Design the roof over two scrubbing rollers. Datum: the front roller's axis lengthwise, and the floor.

- Rollers: 90 mm in diameter, axes 45 mm high, at 0 and 94 mm back.
- End plates: welded on, 254 mm to each side of the middle.
- Litter tray: from 145 to 193 mm back, rim 92 mm high. It needs a wall behind it.
- Water: eight jets, 60 mm apart, spray down from a pipe on the roof, 20 mm ahead of the datum.
- Lift: a plunger with a 16 mm head passes down through the roof at 47 mm back, in the middle. A spring bridge stands astride it, its feet welded to the roof 30 mm ahead and behind, and presses with up to 310 N.

Water and detergent are always present, and bare hands reach in. Quantity: 2,000 a year.

I make it as one channel of 3 mm stainless 304, laser cut and bent twice, 508 mm long. Detergent rules out painted steel, since flung grit would wear the coating.

The underside lies at 94 mm, 4 mm above the rollers. The front flange reaches down to 44 mm and holds the spray in. The rear one stops at 74 mm, where it overlaps the tray's rim by 18 mm.

The flanges also carry the load. A flat sheet could sag up to 8 mm under 310 N and touch the rollers. As a channel it sees 39 N m on about 2.7 cm³, or 15 MPa.

The jets get 6 mm holes and the plunger 18 mm. The edges are brushed for the hands, and the welded deck is passivated.

The model, in build123d:

```python
"""Deck hood. x runs to the rear, and its zero lies 88 mm behind the front roller's axis; z is the height over the floor."""

import math
from build123d import *

SIDES = (-1, 1)
CUT = Mode.SUBTRACT


def steps(*marks):
    """Values from mark to mark: start, count, end, count, end, ..."""
    return [a + (b - a) * k / n for a, n, b in zip(marks[0::2], marks[1::2], marks[2::2]) for k in range(n)] + [marks[-1]]


def rod(plane, d, z0, z1):
    """A cylinder along a plane's z."""
    return Solid.make_cylinder(d / 2, z1 - z0, plane.offset(z0))


def shifted_plane(plane, x=0, y=0, z=0):
    return Plane(plane.from_local_coords((x, y, z)), plane.x_dir, plane.z_dir)


DECK_X = -41


def outline(points, mode=Mode.ADD):
    """A polygon in the open sketch; a third number rounds that corner."""
    clockwise = sum(a[0] * b[1] - a[1] * b[0] for a, b in zip(points, points[1:] + points[:1])) < 0
    face = Face(Wire.make_polygon([p[:2] for p in (points[::-1] if clockwise else points)]))
    for x, y, *r in points:
        if r:
            face = face.fillet_2d(r[0], [min(face.vertices(), key=lambda v: math.dist((v.X, v.Y), (x, y)))])
    add(face, mode=mode)


def drill(plane, d, points, deep=12):
    """Holes along a plane's z, that far to both sides."""
    add([rod(shifted_plane(plane, *p), d, -deep, deep) for p in points], mode=CUT)


def folded(line, t, plane=Plane.XZ):
    """The section of a bent sheet about its middle line; the inner radius is its thickness."""
    line, flanks = [Vector(*p) for p in line], []
    ways = [(b - a).normalized() for a, b in zip(line, line[1:])]
    for side in SIDES:
        normals = [Vector(-w.Y, w.X) * side for w in ways]
        knees = [(p + (m + n) * (t / 2 / (1 + m.dot(n))), t if w.dot(m) > 0 else 2 * t) for p, m, n, w in zip(line[1:], normals, normals[1:], ways[1:])]
        flanks.append([(line[0] + normals[0] * (t / 2), 0), *knees, (line[-1] + normals[-1] * (t / 2), 0)])
    with BuildSketch() as section:
        outline([(p.X, p.Y, r) if r else (p.X, p.Y) for p, r in flanks[0] + flanks[1][::-1]])
    return plane * section.sketch


DECK_HALF = 254
DECK_TOP = 97
DECK_T = 3
DECK_FRONT = -138
DECK_REAR = 109
SPRAY_X = -108
SPRAY_HOLES = steps(-210, 7, 210)
PLUNGER_WAY = 18

t = DECK_T
with BuildPart() as hood:
    extrude(folded([(DECK_FRONT + t / 2, 44), (DECK_FRONT + t / 2, DECK_TOP - t / 2), (DECK_REAR - t / 2, DECK_TOP - t / 2), (DECK_REAR - t / 2, 74)], t), amount=DECK_HALF, both=True)
    drill(Plane.XY.offset(DECK_TOP), 6, [(SPRAY_X, y) for y in SPRAY_HOLES], 4)
    drill(Plane.XY.offset(DECK_TOP), PLUNGER_WAY, [(DECK_X, 0)], 4)

result = hood.part
```
